Each of the two switchgear doors of a furnace is a 2 mm steel sheet, 608 x 1,602 mm, that needs stiffening down its middle and an anchor for the rope that ends its swing at 120°. The rope, 3 mm thick, has an eye for an M5 screw and is fixed 680 mm above the door's mid-height and 15 mm from its centre line towards the cabinet's front, on both doors, although they are hinged at opposite ends; a 100 N push at the free edge of the open door pulls it with about 400 N. With the door shut, the frame's face lies 25 mm behind the sheet's inner face and the rope hangs in between, and 40 stiffeners are needed a year.

A top-hat section gives much stiffness for little depth. It is 18 mm high with a 64 mm crown, and has about 13,000 mm⁴ against the flat door sheet's 608 x 2³ / 12 = 405 mm⁴. At 18 mm it also leaves 7 mm in front of the frame, enough for the 3 mm rope.

It is 2 mm DC01, the thickness of the door, laser-cut and bent four times. Its two flanges are welded to the sheet and make it 100 mm wide overall. It is 1,400 mm long.

The 2 mm crown would give the rope's M5 screw only 2.5 turns of thread, so it has a 6.4 mm hole for a pressed-in nut. There are two such holes, 20 mm from either end and 15 mm to opposite sides of the middle. The rib then fits both doors, whichever end is up.

The part in CadQuery (millimetres):

```python
"""Cabinet door rib."""

import cadquery as cq

SHEET = 2
BEND_R = 2
BAY_RIB = (60, 18, 20, 1400)                    # a top hat: crown, height, flanges, length
ROPE_ENDS = [(15, 770), (-15, 680)]             # on frame and rib: behind the door's middle, height
CLINCH = (6.4, 0.9, 8.7, 2)                     # M5 clinch nut: shank and its length, body and its height

crown, height, flange, length = BAY_RIB
inner = [(crown / 2, height - SHEET), (crown / 2, 0), (crown / 2 + flange, 0)]
outer = [(crown / 2 + flange, SHEET), (crown / 2 + SHEET, SHEET), (crown / 2 + SHEET, height)]
half = inner + outer

part = (
    cq.Workplane("XZ")
    .polyline(half + [(-u, z) for u, z in half[::-1]])
    .close()
    .extrude(length / 2, both=True)
    # the inside of each bend, then its outside
    .edges("|Y exc (<Z or >Z or <X or >X)")
    .fillet(BEND_R)
    .edges("(|Y and (<Z or >Z)) exc (<X or >X)")
    .fillet(BEND_R + SHEET)
)

rope_holes = (
    cq.Workplane("XY", origin=(0, 0, height))
    .pushPoints([(s * ROPE_ENDS[1][0], -s * ROPE_ENDS[1][1]) for s in (-1, 1)])
    .circle(CLINCH[0] / 2)
    .extrude(-SHEET)
)

result = part.cut(rope_holes)
```
